Background: a steering ball joint is loaded from the back of its housing, and this part then closes the hole for good.

Requirements, with heights measured back from the ball centre:
- Sits in a 36.5 mm recess, on a shoulder at 13 mm that is open inside 33.5 mm.
- The housing's rim is rolled over its outer edge, lapping 1.5 mm inwards. The recess depth will be cut to suit.
- Clamps the plastic seat's flange at 13 mm.
- Backs the seat's crown, a ring of 10 to 14 mm diameter, at 14 mm.
- Takes 1 kN outwards through that ring, with 1.5 against yield.
- Nothing may stand more than 20 mm behind the ball centre.
- Exposed to road salt. 60,000 a year.

Two heights are asked for, 13 mm at the edge and 14 mm in the middle. One thickness of sheet does both with a 1 mm emboss, pushed outwards over 18 mm diameter. Its sloped sides and 1 mm radii are easy on the strip. The piece is embossed, blanked, tumbled and zinc plated.

Thickness follows from the load. Taken as a disc resting freely at 33.5 mm, with 1 kN on a 12 mm ring, S355 at 2.5 mm sees about 125 MPa against 355. At 1.5 mm it would see about 350 MPa, which leaves no margin.

The diameter is 36.3 mm, so the cap drops into its recess with 0.1 mm a side and rests on 1.4 mm of shoulder. The back of the emboss ends 16.5 mm behind the ball centre, inside the 20 mm allowed.

CAD program (FreeCAD, mm):

```python
"""End cap."""

import FreeCAD as App
import Part
from FreeCAD import Vector

BACK = -15.5
STEP_D = 33.5
RIM_LAP = 1.5
RIM_D = STEP_D + 2 * RIM_LAP
CAP_D, CAP_T, EMBOSS_D, EMBOSS_H = RIM_D - 0.2, 2.5, 18, 1
CAP_Z = BACK + CAP_T
CROWN_Z = CAP_Z - EMBOSS_H

top, foot = EMBOSS_D / 2, EMBOSS_D / 2 + EMBOSS_H
disc = Part.makeCylinder(CAP_D / 2, CAP_T, Vector(0, 0, BACK))
recess = Part.makeCone(top, foot, EMBOSS_H, Vector(0, 0, CROWN_Z))
emboss = Part.makeCone(top, foot, EMBOSS_H, Vector(0, 0, BACK - EMBOSS_H))
cap = disc.cut(recess).fuse(emboss)

# round the emboss at its top and foot, on both sides
emboss_edges = [
    e for e in cap.Edges
    if isinstance(e.Curve, Part.Circle) and e.Curve.Radius < foot + 0.1
]
cap = cap.makeFillet(1, emboss_edges)

result = cap
Part.show(result)
```
